Please design the lid that closes the motor chamber of a mini steering servo from below. Take the seam with the case above as zero and x from the middle toward the lead.

The case's rim there is 27.97 by 12.77 mm with 1 mm walls. Rebates 0.53 mm wide and 0.65 deep run along its inner edge, 21.1 mm long on both sides and 6.1 mm at the end away from the lead. The motor and its wires reach 5.2 mm below the seam.

Four screws at x ±12.6, y ±5 clamp the whole case. They are 1.4 mm, with heads 2.2 by 0.9 that bear 5.3 below. At the lead's end a soft neck, 5.8 wide and 2.5 high, is centred 0.4 below the seam. The case's notch reaches 0.7 above; squeeze the neck by 0.3.

The bay leaves 8.7 mm below the seam. Yearly need: 200,000.

The motor sets the depth: it reaches 5.2 mm down, so the floor's inside lies at 5.3 mm and a 0.8 mm floor makes the cover 6.1 mm deep. That is well inside the bay.

I mould it in glass-filled PBT, stiff enough to spread the clamping of four small screws. It is a plain tray with 1 mm side walls and draft, and pulls straight from the tool.

The corners are cut away 0.8 mm deep for the heads, with a 1.4 mm radius round each screw. The heads stand 0.1 mm proud. A pad of 0.8 mm backs each corner inside, so the head bears on a full wall.

Lips 0.47 mm thick and 0.5 mm high rise into the rebates with 0.06 mm of play a side. They locate the lid and hold back dust. The notch for the lead is 1.5 mm deep; with the case's 0.7 mm that leaves 2.2 mm for the 2.5 mm neck.

The part in CadQuery (millimetres):

```python
"""Bottom cover. Its origin lies in the lower seam."""

from math import radians, tan
import cadquery as cq

CASE_L = 28.2
CASE_W = 13
MIDDLE_H, BOTTOM_H = 13.3, 6.1
CORNER_R, EDGE_R = 0.5, 0.2
DRAFT = 0.5
WALL, LOWER_WALL, INSIDE_R = 0.8, 1, 0.3  # floor and corner pads, side walls, and inside corners
END_LIP_L = 6
LOWER_LIP_L = 21
LOWER_LIP_H = 0.5
LOWER_LIP_T = 0.47
SCREW_X, SCREW_Y = 12.6, 5
SCREW_NOTCH_R, SCREW_NOTCH_H = 1.4, 0.8
COLUMN_R = 1.6
PASSAGE_D = 1.6
LEAD_Z = -13.7
NECK_W = 5.8
NOTCH_H = 2.2  # lower than the neck, so the case screws squeeze the relief onto the ribbon
END_WALL_X = CASE_L / 2 - MIDDLE_H * tan(radians(DRAFT))
SCREWS = [(x * SCREW_X, y * SCREW_Y) for x in (-1, 1) for y in (-1, 1)]
DOWN = cq.Plane(origin=(0, 0, 0), xDir=(1, 0, 0), normal=(0, 0, -1))


def narrowed(size, depth):
    """What the draft leaves of a size at that depth."""
    return size - 2 * depth * tan(radians(DRAFT))


def corners(radius, height):
    """The four corners of the case, each rounded about its screw, from the bottom up."""
    return (
        cq.Workplane("XY", origin=(0, 0, -BOTTOM_H))
        .rarray(2 * (SCREW_X + radius), 2 * (SCREW_Y + radius), 2, 2)
        .rect(4 * radius, 4 * radius)
        .extrude(height)
        .edges("|Z")
        .fillet(radius)
    )


def room(depth, height, wall):
    # The inside of the case between the screw columns; it opens at the seam, which lies so deep
    outline = (
        cq.Sketch()
        .rect(narrowed(CASE_L, depth) - 2 * wall, narrowed(CASE_W, depth) - 2 * wall)
        .rarray(2 * (SCREW_X + COLUMN_R), 2 * (SCREW_Y + COLUMN_R), 2, 2)
        .rect(4 * COLUMN_R, 4 * COLUMN_R, mode="s")
        .reset()
        .vertices("not(<X or >X or <Y or >Y)")
        .fillet(COLUMN_R)
        .reset()
        .vertices("<X or >X or <Y or >Y")
        .fillet(INSIDE_R)
        .reset()
    )
    return cq.Workplane(DOWN).placeSketch(outline).extrude(height, taper=DRAFT)


def lower_lips():
    # The lips of the lower seam, flush with the inside
    length, width = (narrowed(size, MIDDLE_H) - 2 * LOWER_WALL for size in (CASE_L, CASE_W))
    y = (width + LOWER_LIP_T) / 2
    return (
        cq.Workplane("XY")
        .pushPoints([(0, -y), (0, y)])
        .rect(LOWER_LIP_L, LOWER_LIP_T)
        .extrude(LOWER_LIP_H)
        .pushPoints([(-(length + LOWER_LIP_T) / 2, 0)])
        .rect(LOWER_LIP_T, END_LIP_L)
        .extrude(LOWER_LIP_H)
    )


seat = SCREW_NOTCH_H - BOTTOM_H
# The inside, with a pad over each relieved corner
hollow = room(MIDDLE_H, BOTTOM_H - WALL, LOWER_WALL).cut(
    corners(SCREW_NOTCH_R + WALL, SCREW_NOTCH_H + WALL)
)

outline = (
    cq.Sketch()
    .rect(narrowed(CASE_L, MIDDLE_H), narrowed(CASE_W, MIDDLE_H))
    .vertices()
    .fillet(narrowed(2 * CORNER_R, MIDDLE_H) / 2)
    .reset()
)
tray = (
    cq.Workplane(DOWN)
    .placeSketch(outline)
    .extrude(BOTTOM_H, taper=DRAFT)
    .faces("<Z")
    .edges()
    .fillet(EDGE_R)
    .cut(hollow)
)

# Relieved corners for the screw heads
passages = (
    cq.Workplane(DOWN)
    .pushPoints(SCREWS)
    .circle(narrowed(PASSAGE_D, seat) / 2)
    .extrude(-seat, taper=DRAFT)
)
tray = tray.cut(corners(SCREW_NOTCH_R, SCREW_NOTCH_H)).cut(passages)

# Lips, and the notch of the cable relief
notch = cq.Workplane("XY", origin=(END_WALL_X, 0, LEAD_Z + MIDDLE_H)).box(3 * LOWER_WALL, NECK_W, NOTCH_H)
tray = tray.union(lower_lips()).cut(notch)

result = tray
```
